Guests see this shell first: it is the front of a serving robot's lower body. No screw may show on it. Sizes in mm: x to the rear from the base's middle, z up from the floor.

- Rear shell: meets it at x = 64, where the body's half width is 205 at z = 250, 211 at 370, 192 at 550 and 122 at 730.
- Side covers: their edge runs from (-96, 196) to (26, 496) and on toward (140, 468) in x and z.
- Chest shell: its lower edge hangs outside this part, at z = 751 in front, falling to 699 at x = 64.
- Speaker panel: 191 high from z = 563, its half width growing from 54 at the foot to 101 at z = 739.
- Three sonar pairs at z = 346, one ahead and one 137 to each side; eyes of 17.8, 23 apart.
- A scanner looks out below z = 230.
- Inside, a deck reaches x = -152 and 160 to each side at z = 248.
- Frame: its tabs are screwed from within to four bosses of 22, bonded behind this shell 105 to each side at z = 285 and 100 to each side at z = 582.
- 300 a year.

At 300 a year a shell over half a metre high suits vacuum forming: one tool, ABS sheet, 3 mm wall. The openings are then routed, the holes drilled and the shell painted.

To leave the tool forward, the walls lean in by 1.5 degrees from the seam at x = 64. The widest section is therefore always the open edge.

The hem lies at z = 230, level with the top of the scanner's view. The top reaches 766, which is 15 mm above the chest's edge in front, so no gap shows there.

Every routed opening is 0.5 mm larger than its line, and the rear edge stops 0.5 mm short of the seam. Six holes of 18 mm take the sonars' eyes. There are no screw holes at all: the shell is held from inside.

The model, in build123d:

```python
"""Skirt front."""

import math
from functools import cache
from build123d import *

SIDES = (-1, 1)  # left, right
HEAVY = 6.35
WALL = 3
GAP = 0.5  # each shell stands back so far from a shut line
DRAFT = 1.5
LEAN = math.tan(math.radians(DRAFT))
CLEAR = {3: 3.4, 4: 4.5, 5: 5.5, 6: 6.6, 8: 9}
BASE_X, BASE_Y, BASE_FOOT, BASE_TOP = 255, 213, 10, 186
NOSE_R, TAIL_R, SHOULDER_R, BASE_LEAN = 105, 70, 44, math.tan(math.radians(3))
LIP_Z = 190
HEM_Z = 230
NOTCH_Y = 72
PAD_Z = 26
PAD_STUB = 8
CONTACT_Y = 50  # the tail's notches, for the charging contacts
LEAD_Z, TAIL_LEAD_Y, FLANK_LEAD_X = 42, -90, 80  # where the leads of the bumper's safety edges pass the base covers
NOSE_HOLE_D, NOSE_HOLE = 5, (-177, 170)
FLANK_BLOCK_X = (-87, 150)
TAIL_BLOCK = 15.875
TAIL_BLOCK_Y = 110
SKIRT_SEAM, TORSO_SEAM = 64, 100  # the torso too is parted into a front and a rear shell
SKIRT = (SKIRT_SEAM, (
    (130, -212, 247, 206, 2.55, 3.3), (190, -209, 243, 204, 2.55, 3.3), (250, -209, 244, 205, 2.55, 3.3),
    (310, -208, 251, 209, 2.55, 3.3), (370, -202, 255, 211, 2.55, 3.3), (430, -191, 252, 210, 2.55, 3.3),
    (490, -174, 246, 204, 2.55, 3.3), (550, -153, 238, 192, 2.55, 3.3), (610, -129, 228, 174, 2.55, 3.3),
    (670, -103, 215, 150, 2.55, 3.3), (730, -74, 199, 122, 2.55, 3.3), (790, -42, 181, 90, 2.55, 3.3)))
TORSO = (TORSO_SEAM, (
    (620, -122, 221, 145, 2.15, 3), (665, -106, 245, 151, 2.15, 3), (710, -89, 261, 154, 2.15, 3),
    (755, -71, 270, 155, 2.15, 3), (800, -53, 273, 155, 2.2, 2.95), (845, -36, 271, 153, 2.25, 2.9),
    (890, -20, 263, 148, 2.3, 2.85), (935, -5, 251, 139, 2.3, 2.75), (975, 8, 236, 126, 2.3, 2.6),
    (1010, 20, 219, 111, 2.3, 2.4), (1040, 31, 200, 93, 2.25, 2.2), (1066, 42, 181, 72, 2.2, 2),
    (1082, 49, 168, 57, 2.15, 1.9)))
SKIRT_FRONT_TOP = 766
FLANK_FRONT, FLANK_REAR = -96, 200
FLANK = [(FLANK_FRONT, 0), (FLANK_REAR, 0), (FLANK_REAR, LIP_Z), (140, 468, 36), (26, 496, 32), (FLANK_FRONT, LIP_Z + 6)]
BELLY = [(-54, 563, 18), (54, 563, 18), (101, 739, 8), (86, 754, 8), (-86, 754, 8), (-101, 739, 8)]
SONAR_Z = 346
SONAR_D = 18
SONAR_PITCH = 23
SONAR_AIMS = {"front": [(-206, 0), (-163, -137), (-163, 137)], "flank": [(16, -210), (16, 210)],
              "rear": [(194, -175), (194, 175), (255, 0)]}
MIC_Z = 1010
MIC_D = 8
EYE_Z = 864
EYE_D = 18
SWITCH_D, STOP_Z, START_Z, SWITCH_Y, SWITCH_Z = 22.5, 1012, 736, 30, 574  # 22 mm panel switches to IEC 60947-5-1, where the body stands out past them
CHARGE_Z = 222
HATCH_Z = 458
HATCH_SCREWS = (112, 65)
BOND = 0.05
SHELL_HOLE = 6
CHASSIS_Z = 16
FLOOR = CHASSIS_Z + HEAVY
SKIRT_RING_Z, CHEST_RING_Z, TOP_PLATE_Z = 605, 825, 967
STAY_Z = 415
STAY_X = 100
FLANK_TAB_X = (-15, 112)
LOW_TAB_Z = 285
HEAD_R = 166
EAR_PINS = 44
EAR_PIN_D = 9


def outline(corners):
    """A face through corners (u, v) or (u, v, radius)."""
    points, ends, edges = [Vector(c[0], c[1]) for c in corners], [], []
    for k, (p, c) in enumerate(zip(points, corners)):
        a, b = (points[k - 1] - p).normalized(), (points[(k + 1) % len(points)] - p).normalized()
        r, half = (c[2] if len(c) > 2 else 0), math.radians(a.get_angle(b)) / 2
        ends.append((p + a * (r / math.tan(half)), p + (a + b).normalized() * (r / math.sin(half) - r), p + b * (r / math.tan(half))) if r else (p, None, p))
    for (a, mid, b), (c, _, _) in zip(ends, ends[1:] + ends[:1]):
        edges += ([] if mid is None else [Edge.make_three_point_arc(a, mid, b)]) + ([Edge.make_line(b, c)] if (c - b).length > 1e-6 else [])
    face = Face(Wire(edges))
    return face if face.normal_at().Z > 0 else -face


def inset_corners(corners, by):
    """The corners of an anticlockwise outline, moved inward."""
    points, moved = [Vector(c[0], c[1]) for c in corners], []
    for k, (p, c) in enumerate(zip(points, corners)):
        a, b = (p - points[k - 1]).normalized(), (points[(k + 1) % len(points)] - p).normalized()
        q = p + Vector(-a.Y - b.Y, a.X + b.X) * (by / (1 + a.dot(b)))
        moved.append((q.X, q.Y, c[2] - by * math.copysign(1, a.cross(b).Z) if len(c) > 2 and c[2] else 0))
    return moved


def prism(face, plane, start, end):
    """A flat face laid on a plane, and drawn out from start to end along its normal."""
    return Solid.extrude(plane.offset(start).location * face, plane.z_dir * (end - start))


def brick(low, high):
    return Solid.make_box(*(Vector(high) - Vector(low)), Plane(low))


def rod(d, start, way, length, taper=0):
    """A cylinder, or a cone that narrows by that angle a side."""
    plane = Plane(start, z_dir=way)
    return Solid.make_cone(d / 2, d / 2 - length * math.tan(math.radians(taper)), length, plane) if taper else Solid.make_cylinder(d / 2, length, plane)


def girth(seam, row, turn):
    """A point on a level section. Both halves lean in from the seam by the draft."""
    z, front, rear, half, full_front, full_rear = row
    c, s = math.cos(turn), math.sin(turn)
    n, deep = (full_front, seam - front) if c < 0 else (full_rear, rear - seam)
    k = (abs(c) ** n + abs(s) ** n) ** (-1 / n)
    return Vector(seam + deep * k * c, k * s * (half - LEAN * deep * k * abs(c)), z)


def half_section(form, i, way, inset, count=24):
    """The front (-1) or rear (1) half of a row's section, that far under the skin."""
    (seam, rows), points = form, []
    for j in range(count + 1):
        turn = math.pi / 2 - way * math.pi * j / count
        up = girth(seam, rows[min(i + 1, len(rows) - 1)], turn) - girth(seam, rows[max(i - 1, 0)], turn)
        out = (girth(seam, rows[i], turn + 0.01) - girth(seam, rows[i], turn - 0.01)).cross(up).normalized()
        points.append(girth(seam, rows[i], turn) - Vector(out.X * (0 < j < count), out.Y, 0) * (inset / (out.X ** 2 + out.Y ** 2)))
    return Edge.make_spline(points, parameters=list(range(count + 1)))


@cache
def lofted(form, inset=0):
    return Solid.make_loft([Wire([half_section(form, i, way, inset) for way in SIDES]) for i in range(len(form[1]))])


@cache
def base_body(inset=0):
    """Carried on down to the floor and a little below."""
    low, top, lean = -20, BASE_TOP - inset, lambda half, z: half - inset - BASE_LEAN * (z - BASE_FOOT)
    with BuildPart() as body:
        with BuildSketch(Plane.XZ):
            add(outline([(-lean(BASE_X, low), low), (lean(BASE_X, low), low), (lean(BASE_X, top), top, TAIL_R - inset), (-lean(BASE_X, top), top, NOSE_R - inset)]))
        extrude(amount=BASE_Y + 5, both=True)
        with BuildSketch(Plane.YZ):
            add(outline([(-lean(BASE_Y, low), low), (lean(BASE_Y, low), low), (lean(BASE_Y, HEM_Z), HEM_Z), (-lean(BASE_Y, HEM_Z), HEM_Z)]))
        extrude(amount=BASE_X + 5, both=True, mode=Mode.INTERSECT)
        fillet([e for e in body.edges() if abs(e.center().Y) > BASE_Y / 2 and e.center().Z > 0], SHOULDER_R - inset)
    return body.part.solid()


@cache
def seat(form, inset, origin, way):
    """The tangent plane where a line from inside meets the skin; its z points outward, its x is level."""
    point, normal = max(lofted(form, inset).find_intersection_points(Axis(origin, way)), key=lambda hit: (hit[0] - Vector(origin)).dot(Vector(way)))
    normal *= math.copysign(1, normal.dot(Vector(way)))
    return Plane(point, x_dir=Vector(0, 0, 1).cross(normal), z_dir=normal)


def pair_of_seats(form, way, y, z):
    return [seat(form, WALL, (form[0], s * y, z), (way, 0, 0)) for s in SIDES]


@cache
def fixings():
    """Where each shell is fixed to the frame."""
    return {"skirt front low": pair_of_seats(SKIRT, -1, 105, LOW_TAB_Z), "skirt front high": pair_of_seats(SKIRT, -1, 100, SKIRT_RING_Z - 23),
            **{f"flank {end}": [seat(SKIRT, WALL, (x, 0, LOW_TAB_Z), (0, s, 0)) for s in SIDES] for end, x in zip(("fore", "aft"), FLANK_TAB_X)},
            "flank high": [seat(SKIRT, WALL, (STAY_X, 0, STAY_Z + 25), (0, s, 0)) for s in SIDES],
            "torso front low": pair_of_seats(TORSO, -1, 75, CHEST_RING_Z - 22), "torso front high": pair_of_seats(TORSO, -1, 50, TOP_PLATE_Z - 22),
            "skirt rear low": pair_of_seats(SKIRT, 1, 90, LOW_TAB_Z), "skirt rear high": pair_of_seats(SKIRT, 1, 85, SKIRT_RING_Z - 23),
            "torso rear low": pair_of_seats(TORSO, 1, 92, CHEST_RING_Z - 22), "torso rear high": pair_of_seats(TORSO, 1, 40, TOP_PLATE_Z + 34)}


def seats_of(*words):
    return [s for name, pair in fixings().items() if name.startswith(words) for s in pair]


def sonar_seats(group):
    return [seat(SKIRT, 0, (30, 0, SONAR_Z), (x - 30, y, 0)) for x, y in SONAR_AIMS[group]]


def sonar_eyes(seats):
    return [Plane(s.origin + s.x_dir * (k * SONAR_PITCH / 2), z_dir=s.z_dir) for s in seats for k in SIDES]


def chest_seat(z):
    return seat(TORSO, 0, (TORSO_SEAM, 0, z), (-1, 0, 0))


def eye_seat():
    """The tray sensor looks level, at the tray's rear wall."""
    return Plane(chest_seat(EYE_Z).origin, z_dir=(-1, 0, 0))


def switch_seats():
    """Stop button, start button, brake release, main switch and charging socket."""
    return [*[seat(TORSO, 0, (TORSO_SEAM, 0, z), (1, 0, 0)) for z in (STOP_Z, START_Z)],
            *[seat(SKIRT, 0, (SKIRT_SEAM, y, z), (1, 0, 0)) for y, z in ((-SWITCH_Y, SWITCH_Z), (SWITCH_Y, SWITCH_Z), (0, CHARGE_Z))]]


def hatch_seats():
    return [on for k in SIDES for on in pair_of_seats(SKIRT, 1, HATCH_SCREWS[0], HATCH_Z + k * HATCH_SCREWS[1])]


def nose_seats():
    hits = [base_body().find_intersection_points(Axis((NOSE_HOLE[0], s * NOSE_HOLE[1], 0), (0, 0, 1))) for s in SIDES]
    return [Plane(point, z_dir=normal) for point, normal in (max(both, key=lambda hit: hit[0].Z) for both in hits)]


def end_wall(way, y, z):
    """A place on the base cover's front (-1) or rear (1) face."""
    return Plane((way * (BASE_X - BASE_LEAN * (z - BASE_FOOT)), y, z), x_dir=(0, 1, 0), z_dir=(way, 0, BASE_LEAN))


def side_wall(s, x, z):
    """A place on the base cover's left (-1) or right (1) face."""
    return Plane((x, s * (BASE_Y - BASE_LEAN * (z - BASE_FOOT)), z), x_dir=(1, 0, 0), z_dir=(0, s, BASE_LEAN))


def cover_screw_z():
    return FLOOR + TAIL_BLOCK / 2 + (WALL + BOND) * BASE_LEAN


def tail_seats():
    """Where the tail's two screws enter, in line with its blocks."""
    return [end_wall(1, s * TAIL_BLOCK_Y, cover_screw_z()) for s in SIDES]


def flank_seats(sides=SIDES):
    """The same for the flanks: their screws are reached from the side, with the robot standing."""
    return [side_wall(s, x, cover_screw_z()) for s in sides for x in FLANK_BLOCK_X]


def shell_holes(name):
    """The holes that are drilled in a shell, as (diameter, plane on its surface)."""
    groups = {
        "nose": lambda: [(PAD_STUB, [*[end_wall(-1, s * NOTCH_Y, PAD_Z) for s in SIDES], end_wall(-1, 0, LEAD_Z)]), (NOSE_HOLE_D, nose_seats())],
        "tail": lambda: [(PAD_STUB, [*[end_wall(1, s * CONTACT_Y, PAD_Z) for s in SIDES], end_wall(1, TAIL_LEAD_Y, LEAD_Z)]), (CLEAR[4], tail_seats())],
        "flank": lambda: [(SONAR_D, sonar_eyes(sonar_seats("flank")[1:])), (CLEAR[4], flank_seats([1])), (PAD_STUB, [side_wall(1, FLANK_LEAD_X, LEAD_Z)])],
        "skirt front": lambda: [(SONAR_D, sonar_eyes(sonar_seats("front")))],
        "skirt rear": lambda: [(SONAR_D, sonar_eyes(sonar_seats("rear"))), (SHELL_HOLE, seats_of("skirt rear")), (CLEAR[4], hatch_seats()), (SWITCH_D, switch_seats()[2:])],
        "hatch": lambda: [(CLEAR[5], [on.offset(1.5 * WALL) for on in hatch_seats()])],
        "torso front": lambda: [(MIC_D, [chest_seat(MIC_Z)]), (EYE_D, [eye_seat()])],
        "torso rear": lambda: [(SHELL_HOLE, seats_of("torso rear")), (SWITCH_D, switch_seats()[:2])],
        "head": lambda: [(EAR_PIN_D + 0.5, [Plane((EAR_PINS / 2, s * (HEAD_R - 4), k * EAR_PINS / 2), z_dir=(0, s, 0)) for s in SIDES for k in SIDES])]}
    return [(d, plane) for d, planes in groups[name]() for plane in planes]


def drilled(name):
    return [rod(d, plane.origin - plane.z_dir * 8, plane.z_dir, 16) for d, plane in shell_holes(name)]


def shell(outer, inner, low, high):
    """The wall between two bodies, within a box."""
    return (outer & brick(low, high)).cut(inner)


def flank_edge(inset):
    return outline(inset_corners(FLANK, inset))


def belly_edge(inset):
    return outline(inset_corners(BELLY, inset))


with BuildPart() as skirt:
    add(shell(lofted(SKIRT), lofted(SKIRT, WALL), (-300, -300, HEM_Z), (SKIRT_SEAM - GAP, 300, SKIRT_FRONT_TOP)))
    add(prism(flank_edge(-GAP), Plane.XZ, -300, 300), mode=Mode.SUBTRACT)
    add(prism(belly_edge(-GAP), Plane.YZ, -300, 50), mode=Mode.SUBTRACT)
    add(drilled("skirt front"), mode=Mode.SUBTRACT)

result = skirt.part
```
